Moving plate of a belt-driven table. Datum: the guide blocks' top plane, centre of the four blocks; x along the travel (mm).

- Four blocks, 34 wide, at x ±33, y ±40; M4 threads on a 26 square, 8 deep. The plate must locate the near pair, at y −40, sideways.
- Fixture: M5 screws at x ±54, y ±42.5, seat at z 18. Payload 27 kg, or 18 kg 100 off centre.
- Fixed covers above, underside z 13.5: one within y ±34.5, with edges down to z 9.5 from y 32 and a 16 wide rib down to z 6.5; two more from y ±50.5 outwards, with side walls down past the plate from y ±58.5.
- Belt clamp below: 120 × 38, top at z −3.7, M4 threads at x ±10, y ±16. The belt, 25 wide, rises 1.5 above it. Each belt end and its 39 × 38 keeper must be reachable from above.
- Stops hit both ends at y ±22.5, z 5.5, with 3.2 kN a pair.
- 300 a year; light.

The covers dictate the section. A 6 mm plate lies on the blocks, and two strips 13 mm wide rise between the covers to z 18, with 1.5 mm on each side and room for M5 threads 10 mm deep. The middle rises to z 10.4, so the inner screw heads are sunk, and a channel 21 mm wide lets the rib pass with 3 mm under it and 2.5 mm on each side.

It is milled from 6061-T6 plate, with the block seats and their shoulder cut in one holding. That shoulder is one side of a keel 5 mm deep, which lies against the near pair of blocks. The other side has 0.5 mm of room, so the second pair follows its own rail.

A web 40 mm long in the middle holds the belt clamp. On each side of it an open bay, 38.4 mm wide, gives access to one belt end and its keeper. A shallow way under the web takes the belt's spare ends.

The part in build123d (millimetres):

```python
"""Slide. z is counted from the table's mounting plane: the brief's z 0 is SLIDE_Z, 52 here. x and y are the brief's."""

import math
from build123d import *

SIDES = (-1, 1)
PITCH = {2: 0.4, 3: 0.5, 4: 0.7, 5: 0.8}  # ISO metric coarse threads
TAP_DRILL = {3: 2.5, 4: 3.3, 5: 4.2}
CLEAR = {3: 3.4, 4: 4.5, 5: 5.5}
COUNTERBORE = {3: (6.5, 3.4), 4: (8, 4.4), 5: (9.5, 5.4)}  # across and deep, for ISO 4762 heads
RUN_OUT = 2  # pitches drilled past a blind thread
DRILL_POINT = 140
HEIGHT = 70
RAIL_Y = 40
BLOCK_W = 34
BLOCK_H = 24
BLOCK_PITCH = 66
BLOCK_HOLES = 26
SEAT_Z = 28
FOLLOWER_GAP = 0.5
BELT_W = 25
SLIDE_L, SLIDE_W, SLIDE_T = 120, 115, 6
SLIDE_Z = SEAT_Z + BLOCK_H
SCREW_SEAT_Z = SLIDE_Z + SLIDE_T
DECK_Y, DECK_Z = 30, SCREW_SEAT_Z + COUNTERBORE[4][1]  # between the middle cover's edges; the screws' heads are sunk in it
RIB_WAY_Y, RIB_WAY_Z = 10.5, 55.5  # channel for the middle cover's rib; the slide passes at least 3 under the cover's rib, edges and underside
STRIP_W, STRIP_EDGE = 13, 0.5
LOAD_HOLES, LOAD_DEEP = (108, 85), 10  # four M5
STRIP_Y = LOAD_HOLES[1] / 2
CLAMP_Z = 48.3  # the belt's land
KEEL_Y, KEEL_Z = (BLOCK_W / 2 - RAIL_Y, RAIL_Y - BLOCK_W / 2 - FOLLOWER_GAP), 47  # the near blocks lie against it
BLOCK_SCREWS = [(a * BLOCK_PITCH / 2 + b * BLOCK_HOLES / 2, c * RAIL_Y + d * BLOCK_HOLES / 2) for a in SIDES for b in SIDES for c in SIDES for d in SIDES]
SUNK_BLOCK_SCREWS = [(x, y) for x, y in BLOCK_SCREWS if abs(y) < DECK_Y]
CLAMP_W = 38
CLAMP_SCREW_Y = 16
CLAMP_SCREWS = [(a * 10, b * CLAMP_SCREW_Y) for a in SIDES for b in SIDES]
WEB_L, BAY_Y, BAY_R = 40, CLAMP_W / 2 + 0.2, 6.5  # the web lies between the two bays
BELT_WAY_W, BELT_WAY_D = BELT_W + 0.5, 3  # takes the belt's spare ends under the web
UP = (0, 0, 1)


def facing(point, out):
    """A place whose z axis points along out."""
    return Plane(point, z_dir=out).location


def turned(outline):
    """A solid of revolution about z, from (radius, z) points."""
    with BuildPart() as solid:
        with BuildSketch(Plane.XZ):
            Polygon(*outline, align=None)
        revolve(axis=Axis.Z)
    return solid.part


def point_of(d):
    return d / 2 / math.tan(math.radians(DRILL_POINT / 2))


def drill_depth(size, deep):
    return deep + RUN_OUT * PITCH[size]


def plain_hole(d, deep):
    return turned([(0, 0), (d / 2, 0), (d / 2, -deep), (0, -deep)])


def tapped_hole(size, deep):
    core, floor = TAP_DRILL[size], drill_depth(size, deep)
    return turned([(0, 0), (size / 2, 0), (size / 2, -deep), (core / 2, -deep), (core / 2, -floor), (0, -floor - point_of(core))])


def sink(hole, out, points):
    """Cuts a hole at each point, in a face that looks along out."""
    with Locations(*[facing(point, out) for point in points]):
        add(hole, mode=Mode.SUBTRACT)


def patch(u, v, r=0):
    """A rectangle between two pairs of coordinates."""
    with Locations(((u[0] + u[1]) / 2, (v[0] + v[1]) / 2)):
        if r:
            RectangleRounded(abs(u[1] - u[0]), abs(v[1] - v[0]), r)
        else:
            Rectangle(abs(u[1] - u[0]), abs(v[1] - v[0]))


with BuildPart() as slide:
    with BuildSketch(Plane.YZ):
        patch((-SLIDE_W / 2, SLIDE_W / 2), (SLIDE_Z, SCREW_SEAT_Z))
        patch((-DECK_Y, DECK_Y), (SCREW_SEAT_Z, DECK_Z))
        patch(KEEL_Y, (KEEL_Z, SLIDE_Z))
        for s in SIDES:
            patch((s * STRIP_Y - STRIP_W / 2, s * STRIP_Y + STRIP_W / 2), (SCREW_SEAT_Z, HEIGHT))
    extrude(amount=SLIDE_L / 2, both=True)
    chamfer(slide.edges().group_by(Axis.Z)[-1], STRIP_EDGE)
    with BuildSketch(Plane.YZ):  # the clamp's seat, and the ways for the belt and the middle cover's rib
        patch((-BAY_Y, BAY_Y), (KEEL_Z, CLAMP_Z))
        patch((-BELT_WAY_W / 2, BELT_WAY_W / 2), (CLAMP_Z, CLAMP_Z + BELT_WAY_D))
        patch((-RIB_WAY_Y, RIB_WAY_Y), (RIB_WAY_Z, DECK_Z))
    extrude(amount=SLIDE_L / 2, both=True, mode=Mode.SUBTRACT)
    with BuildSketch(Plane.XY.offset(KEEL_Z)):  # the keepers' bays
        for s in SIDES:
            patch((s * WEB_L / 2, s * SLIDE_L), (-BAY_Y, BAY_Y), BAY_R)
    extrude(amount=DECK_Z - KEEL_Z, mode=Mode.SUBTRACT)
    sink(tapped_hole(5, LOAD_DEEP), UP, [(a * LOAD_HOLES[0] / 2, b * STRIP_Y, HEIGHT) for a in SIDES for b in SIDES])
    sink(plain_hole(CLEAR[4], SCREW_SEAT_Z - CLAMP_Z), UP, [(x, y, SCREW_SEAT_Z) for x, y in BLOCK_SCREWS + CLAMP_SCREWS])
    sink(plain_hole(*COUNTERBORE[4]), UP, [(x, y, DECK_Z) for x, y in SUNK_BLOCK_SCREWS + CLAMP_SCREWS])

result = slide.part
```
